A small lamp shines down from each drive pod of a toy quadcopter. This piece spreads its light and holds its circuit board. Datum: underside of the pod's floor, z up, centred on the lamp.

- Seat: a collar 9.8 mm square inside, 3 mm corner radius, reaching down to z -2.8.
- Floor: two slots, 3.2 mm along x, with outer edges at y ±4.87. Ledges beside them offer a catch at z 1.45.
- Above the floor a gear turns; nothing may pass z 2.8.
- Circuit board: 6.8 mm square with 2 mm corner radius, 0.8 mm thick, top face at z -0.1, LED facing down. It has to stay put without screws.
- The ground is at z -20.8; stay at least 10 mm clear of it.
- Fitted once by hand from below; survives 450 mm drops of the craft.
- 400,000 a year.

It must be clear, tough and able to snap in, so I choose polycarbonate, injection moulded.

The body is a 9.6 mm square cup that ends at z -8.8, 12 mm above the ground, with a 1.2 mm bottom in front of the LED. Smooth and flat on both faces, that bottom would let the light through but not spread it. So I have the mould spark-eroded to about Ra 3 µm where it forms the bottom's inner face, which comes out matt and scatters the light. That face lies square to the mould's opening, so the texture needs no extra draft. The outer face stays smooth and wipes clean. A ledge inside carries the circuit board. Once the lens is in, the floor above traps the board, and it needs no fastener.

Two arms, 2.4 mm wide and 1.1 mm thick, pass through the slots and catch on the ledges with 0.4 mm barbs. If they sprang only from the cup's rim they would be too short to bend. Slits 1 mm wide on both sides free them down to z -2.8, which gives 4.4 mm up to the barb. They bend 0.33 mm on the way in: 1.5 x 1.1 x 0.33 / 4.4² = 2.8 % strain, which polycarbonate takes for a snap that is made once.

The model, in build123d:

```python
"""Lens. Here z = 0 is the ground; the underside of the pod's floor is at COVER_BOTTOM."""

import math
from build123d import *

DRAFT, FINE_DRAFT = 1, 0.6  # degrees: on the board's seat and the slits; on the rim and the arms
PLAY = 0.1
LEAD_IN = 0.3
COVER_BOTTOM = 20.8
LENS_W = 9.6
LENS_BOTTOM = 12
LENS_GRIP = 2.8
LENS_CORNER = 3
LENS_ARM_W, LENS_ARM_T, LENS_SLIT, LENS_BARB, LENS_BARB_Z = 2.4, 1.1, 1, 0.4, 22.4  # two snap arms
LAMP_BOARD = 6.8
LAMP_BOARD_T = 0.8
LAMP_BOARD_Z = COVER_BOTTOM - LAMP_BOARD_T - PLAY


def lean(height, draft=DRAFT):
    return abs(height) * math.tan(math.radians(draft))


def pad(length, width, z0, z1, x=0, y=0, draft=DRAFT, radius=0):
    """A rectangular rib, block or pocket, length x width at z0, that narrows toward z1."""
    with BuildPart() as block:
        for z, less in ((z0, 0), (z1, 2 * lean(z1 - z0, draft))):
            with BuildSketch(Plane((x, y, z))):
                if radius:
                    RectangleRounded(length - less, width - less, radius)
                else:
                    Rectangle(length - less, width - less)
        loft(ruled=True)
    return block.part


def lens_arm_width():
    return pad(LENS_ARM_W, 2 * LENS_W, COVER_BOTTOM - LENS_GRIP, LENS_BARB_Z + 2, draft=FINE_DRAFT)


grip, half = COVER_BOTTOM - LENS_GRIP, LENS_W / 2
with BuildPart() as arm:
    with BuildSketch(Plane.YZ):
        Polygon((half - LENS_ARM_T - 0.05, grip), (half - 0.05, grip), (half, LENS_BARB_Z), (half + LENS_BARB, LENS_BARB_Z), (half + LENS_BARB, LENS_BARB_Z + 0.25),
                (half - 0.05, LENS_BARB_Z + 1), (half - LENS_ARM_T + 0.03, LENS_BARB_Z + 1), align=None)
    extrude(amount=LENS_ARM_W, both=True)
    add(lens_arm_width(), mode=Mode.INTERSECT)
with BuildPart() as lens:
    add(pad(LENS_W, LENS_W, grip, LENS_BOTTOM, draft=1.5, radius=LENS_CORNER))
    fillet(lens.edges().group_by(Axis.Z)[0], 1.5)
    add(pad(LENS_W, LENS_W, grip, COVER_BOTTOM, draft=FINE_DRAFT, radius=LENS_CORNER))
    chamfer(lens.edges().group_by(Axis.Z)[-1], LEAD_IN)
    # A ledge carries the lamp board; two arms snap through the pod's floor
    add(pad(LAMP_BOARD + 0.3, LAMP_BOARD + 0.3, COVER_BOTTOM, LAMP_BOARD_Z, radius=2), mode=Mode.SUBTRACT)
    add(pad(LAMP_BOARD - 0.8, LAMP_BOARD, LAMP_BOARD_Z, LENS_BOTTOM + 1.2, draft=1.5, radius=2), mode=Mode.SUBTRACT)  # its end face is moulded matt, to spread the light
    add(pad(LENS_ARM_W + 2 * LENS_SLIT, 2 * LENS_W, grip, COVER_BOTTOM + 1, draft=-DRAFT), mode=Mode.SUBTRACT)
    add([arm.part, arm.part.rotate(Axis.Z, 180)])

result = lens.part
```
